Two toggle clamps stand behind a fence and reach over it to press a board down. This part lifts them off a 6 mm base plate, which can be drilled anywhere. Datum: on the plate, midway between the clamps, x pointing away from the fence.

1. Clamp centres at (0, -48) and (0, 48). Each has four M5 screws at ±12 mm both ways, reaching 8.5 mm down, and feet from x = -17.5 to 20 and 17.5 mm to each side.
2. The fence is 48 mm high and fills x = -48 to -31. The clamps' arms pass 32.5 mm above their feet.
3. The pads adjust from 8.5 mm below the feet to 7.5 mm above. They must shut anywhere from 14.5 to 24.5 mm above the plate.
4. A handle stands at (10.5, 0) on an M6 screw that comes up from below the plate.
5. Each pad may be pushed up with 735 N, 78.5 mm in front of its clamp's centre.
6. Low mass. 2,000 a year.

The pads' range asks for a seat 17 to 23 mm high. I take 21 mm, which also carries the arms more than 5 mm above the fence.

One piece holds both seats in line and gives the handle its footing on the web between them. It is milled from 6061-T6 flat bar, 132 x 38 mm, and anodised red. The bay in front of the web takes out about 60 g.

A lifted pad tips the riser about its back edge. An M6 screw from below sits 11 mm forward in each seat, 31 mm from that edge, and sees 735 x 98.5 / 31 = 2.3 kN. Under the middle of the seat it would see 3.6 kN.

The clamp threads are blind, 13 mm deep, so the screws never bottom. The handle's hole is a plain 6.6 mm clearance. Corners have a 5 mm radius, which a stout cutter can follow in the bay.

CAD program (FreeCAD, mm):

```python
"""Riser."""

import FreeCAD as App
import Part
from FreeCAD import Vector

BREAK = 0.5  # chamfer on machined edges
M5, M6, M8 = 5, 6, 8
CLEAR = {M5: 5.5, M6: 6.6, M8: 8.4}  # ISO 273 clearance holes
PITCH = {M5: 0.8, M6: 1.0, M8: 1.25}
THREAD_DEPTH = 13
DRILL_OVER = 4
SEAT_FRONT = 18
SEAT_BACK = 20
SEAT_W = 36
SEAT_H = 21
RISER_R = 5
CLAMP_PITCH = 96
RISER_SCREW_X = -11  # at the front of each seat, where its clamp lifts it
HANDLE_BACK = 10.5
SCREW_PITCH = 24
CLAMP_HOLES = [(i * SCREW_PITCH / 2, j * SCREW_PITCH / 2) for i, j in ((-1, -1), (1, -1), (1, 1), (-1, 1))]
RISER_SEATS = [(0, -CLAMP_PITCH / 2), (0, CLAMP_PITCH / 2)]
RISER_HOLES = [(RISER_SCREW_X, y) for _, y in RISER_SEATS]


def tapped(d, depth=THREAD_DEPTH):
    """A blind tapped hole, down from its mouth."""
    core, drilled = (d - PITCH[d]) / 2, depth + DRILL_OVER
    tip = 0.6 * core
    thread = Part.makeCylinder(d / 2, depth, Vector(0, 0, -depth))
    drill = Part.makeCylinder(core, DRILL_OVER, Vector(0, 0, -drilled))
    point = Part.makeCone(0, core, tip, Vector(0, 0, -drilled - tip))
    return thread.fuse(drill).fuse(point)


def riser_outline():
    end, bay = (CLAMP_PITCH + SEAT_W) / 2, (CLAMP_PITCH - SEAT_W) / 2
    points = [(0, bay), (0, -bay), (-SEAT_FRONT, -bay), (-SEAT_FRONT, -end), (SEAT_BACK, -end), (SEAT_BACK, end),
              (-SEAT_FRONT, end), (-SEAT_FRONT, bay)]
    return Part.Face(Part.makePolygon([Vector(x, y, 0) for x, y in points + points[:1]]))


def is_upright(edge):
    return abs(edge.Vertexes[0].Z - edge.Vertexes[-1].Z) > SEAT_H / 2


riser = riser_outline().extrude(Vector(0, 0, SEAT_H))
riser = riser.makeFillet(RISER_R, [e for e in riser.Edges if is_upright(e)])
riser = riser.makeChamfer(BREAK, [e for e in riser.Edges if not is_upright(e)])
riser = riser.cut(Part.makeCylinder(CLEAR[M6] / 2, SEAT_H + 2, Vector(HANDLE_BACK, 0, -1)))

riser_screw = tapped(M6).rotated(Vector(0, 0, 0), Vector(1, 0, 0), 180)
for x, y in RISER_HOLES:
    riser = riser.cut(riser_screw.translated(Vector(x, y, 0)))

clamp_screw = tapped(M5)
for seat_x, seat_y in RISER_SEATS:
    for x, y in CLAMP_HOLES:
        riser = riser.cut(clamp_screw.translated(Vector(seat_x + x, seat_y + y, SEAT_H)))

result = riser
Part.show(result)
```
